Please design the rear sheet of a mobile computer cabinet. Heights are above the ground, x is from the cabinet's middle, and depths run forward from its rear plane.

- Side walls: faces at x = ±381. Floor: underside at 170.
- Shelf at 226 and worktop at 1,050 both meet this sheet, each with 16 mm flanges turned down.
- Lid hinge: its fixed leaf, 756 long and 22 wide, lies flat at height 1,548.5, from depth 0 to 22. It pulls with up to about 370 N.
- Ledges on the walls end at depth 26, just below the lid.
- Monitor bracket: welded on at height 1,327, carrying 100 N.
- Lock guide: four 4 mm rivets at x = ±40, heights 305 and 1,015.
- Cable grommets for 60 mm holes at x = 324, heights 500 and 1,111.

It is used in garages. We build 1,000 cabinets a year, with one of these in each.

The hinge sets the top edge. A bare sheet edge gives its leaf no seat, so the top folds forward 25 mm into a rail and then down 14 mm into a lip that stiffens it against the hinge's pull. The rail ends 1 mm behind the ledges.

Elsewhere the sheet is held by walls, shelf and worktop, so 1.2 mm DC01 is enough. It is laser cut, folded, and powder coated after welding.

Flanges 16 mm deep turn forward along both walls for spot welds. They break between heights 1,018 and 1,066, where the worktop and its own flanges pass, and start at 242, above the shelf. Reliefs at their ends let them fold separately from the rail.

The two 60 mm grommet holes and four 4.2 mm rivet holes are cut in the flat sheet.

The model, in FreeCAD:

```python
"""Back. Here y runs rearward from the cabinet's front, so the rear plane is y = 620; z = 0 is the ground."""

import FreeCAD as App
import Part
from FreeCAD import Vector

COVER = 1.2
LAP = 16
DEPTH = 620
HEIGHT = 1580
OPENING = 762
IN = OPENING / 2
BASE = 170
SHELF = 226
DECK = 1050
LEDGE_END = 594
PORT_D, PORT_X, PORT_Z = 60, 324, 1111
PORTS = [(PORT_X, PORT_Z), (PORT_X, 500)]  # in the back
RIVET_HOLE = 4.2
KNUCKLE_R = 3
LID_T = 25.5
LID_UNDER = HEIGHT - LID_T
REAR_PIN = (DEPTH, LID_UNDER - KNUCKLE_R)
BACK_TOP = REAR_PIN[1] - KNUCKLE_R
GUIDE_HALF = 30
GUIDE_Z = (280, 1040)
GUIDE_FOOT = 20
GUIDE_RIVETS = [(s * (GUIDE_HALF + GUIDE_FOOT / 2), z) for s in (-1, 1) for z in (GUIDE_Z[0] + 25, GUIDE_Z[1] - 25)]


def profile(corners):
    """The face within square corners, each given as its point and its bend radius, 0 for a sharp one."""
    points = [p for p, r in corners]
    edges = []
    starts, ends = [], []
    arcs = []
    for i, (p, r) in enumerate(corners):
        back = (points[i - 1] - p).normalize() * r
        ahead = (points[(i + 1) % len(points)] - p).normalize() * r
        starts.append(p + back)
        ends.append(p + ahead)
        if r:
            centre = p + back + ahead
            middle = centre + (p - centre).normalize() * r
            arcs.append(Part.Arc(p + back, middle, p + ahead).toShape())
        else:
            arcs.append(None)
    for i, arc in enumerate(arcs):
        if arc:
            edges.append(arc)
        edges.append(Part.LineSegment(ends[i], starts[(i + 1) % len(starts)]).toShape())
    return Part.Face(Part.Wire(edges))


def lapped(sheet, t, low, high, height=LAP):
    """The sheet with a flange folded forward at both walls from low to high, between two reliefs."""
    relief = Part.makeBox(3 * t, t, high - low + 2 * t, Vector(IN - 3 * t, DEPTH - t, low - t))
    flange = profile([
        (Vector(IN, DEPTH - height, low), 0),
        (Vector(IN, DEPTH, low), 2 * t),
        (Vector(IN - 3 * t, DEPTH, low), 0),
        (Vector(IN - 3 * t, DEPTH - t, low), 0),
        (Vector(IN - t, DEPTH - t, low), t),
        (Vector(IN - t, DEPTH - height, low), 0),
    ]).extrude(Vector(0, 0, high - low))
    for tool in (relief, relief.mirror(Vector(0, 0, 0), Vector(1, 0, 0))):
        sheet = sheet.cut(tool)
    return sheet.multiFuse([flange, flange.mirror(Vector(0, 0, 0), Vector(1, 0, 0))])


# the sheet, with its top folded forward and down
ledge = LEDGE_END + 1
part = profile([
    (Vector(-IN, DEPTH, BASE), 0),
    (Vector(-IN, DEPTH, BACK_TOP), 2 * COVER),
    (Vector(-IN, ledge, BACK_TOP), 2 * COVER),
    (Vector(-IN, ledge, BACK_TOP - 14), 0),
    (Vector(-IN, ledge + COVER, BACK_TOP - 14), 0),
    (Vector(-IN, ledge + COVER, BACK_TOP - COVER), COVER),
    (Vector(-IN, DEPTH - COVER, BACK_TOP - COVER), COVER),
    (Vector(-IN, DEPTH - COVER, BASE), 0),
]).extrude(Vector(OPENING, 0, 0))

for places, diameter in ((PORTS, PORT_D), (GUIDE_RIVETS, RIVET_HOLE)):
    for x, z in places:
        part = part.cut(Part.makeCylinder(diameter / 2, 3 * COVER, Vector(x, DEPTH + COVER, z), Vector(0, -1, 0)))

runs = [(SHELF + LAP, DECK - 2 * LAP), (DECK + LAP, BACK_TOP - 2 * LAP)]
for low, high in runs:
    part = lapped(part, COVER, low, high)

result = part.removeSplitter()
Part.show(result)
```
